Between the hot block of a tube heater and its plastic tub we need a carrier. Positions are in mm from the block's vertical axis: forward, then sideways.

Four insulating standoffs, 13.5 mm high, rest on it at ±25.5, ±51, each with an M3 screw that comes up from below into the block. Four tub bosses support it from underneath at ±24, ±62; M3 screws rise through them. A 60 mm fan hangs below on M3 screws, 50 mm apart both ways, and blows up at the block through a 57 mm bore.

The lid presses the block down with up to 190 N. The carrier is also the earth point: the mains cord's earth and a bond to the block each need an M4 screw, driven from above with the block in place. The block reaches 42 mm behind the axis, and its own earth screw is at -17 sideways. The tub's rear wall is 64 mm behind the axis. Yearly need: 1,500.

This is a flat plate with many holes, so I laser cut it from 3 mm galvanised steel and tap it afterwards. No die has to be paid for at 1,500 a year.

The standoffs press 11 mm inboard of the tub's bosses, which bends the plate by 95 x 11 = 1,045 N mm. The weakest section is across the fan bore, where 70 - 57 = 13 mm of width is left: 1,045 / (13 x 3² / 6) = 54 MPa. At 1.5 mm it would be 214 MPa, about where this soft sheet yields. The thickness also gives six turns of M3 thread, so fan and tub screws need no nuts.

Holes for the block's screws are plain, 3.4 mm, because those screws pull into the block.

A tab at the rear carries the two M4 threads, 49 mm behind the axis. An 8 mm screw head there clears the block by 3 mm, so a driver reaches it from above. The tab sits on the side of the block's earth screw, which keeps the bond short.

The model, in build123d:

```python
"""Carrier."""

from build123d import *

CUT = Mode.SUBTRACT
CLEAR = 3.4
PITCH = 17
STANDOFFS = [(x * PITCH, y * PITCH) for x in (-1.5, 1.5) for y in (-3, 3)]
CARRIER, CARRIER_HOLES = (70, 138, 3), [(x, y) for x in (-24, 24) for y in (-62, 62)]
EARTH_TAB, EARTH_HOLES = (32, 32), [(-49, -PITCH + y) for y in (-9, 9)]  # M4, for the cord's earth and the block's bond
FAN_BORE = 57
FAN_HOLES = [(x, y) for x in (-25, 25) for y in (-25, 25)]


def slab(x, y, z, corner, holes=(), d=CLEAR, taper=0):
    """A plate on z = 0 with round corners and holes."""
    with BuildPart() as part:
        with BuildSketch():
            RectangleRounded(x, y, corner)
            for at in holes:
                with Locations(at):
                    Circle(d / 2, mode=CUT)
        extrude(amount=z, taper=taper)
    return part.part


with BuildPart() as carrier:
    add(slab(*CARRIER, 4, STANDOFFS))
    with Locations((-CARRIER[0] / 2 - 5, -PITCH)):
        add(slab(*EARTH_TAB, CARRIER[2], 4))
    Hole(FAN_BORE / 2)
    with Locations(FAN_HOLES + CARRIER_HOLES):
        Hole(1.5)  # tapped M3
    with Locations(EARTH_HOLES):
        Hole(2)  # tapped M4

result = carrier.part
```
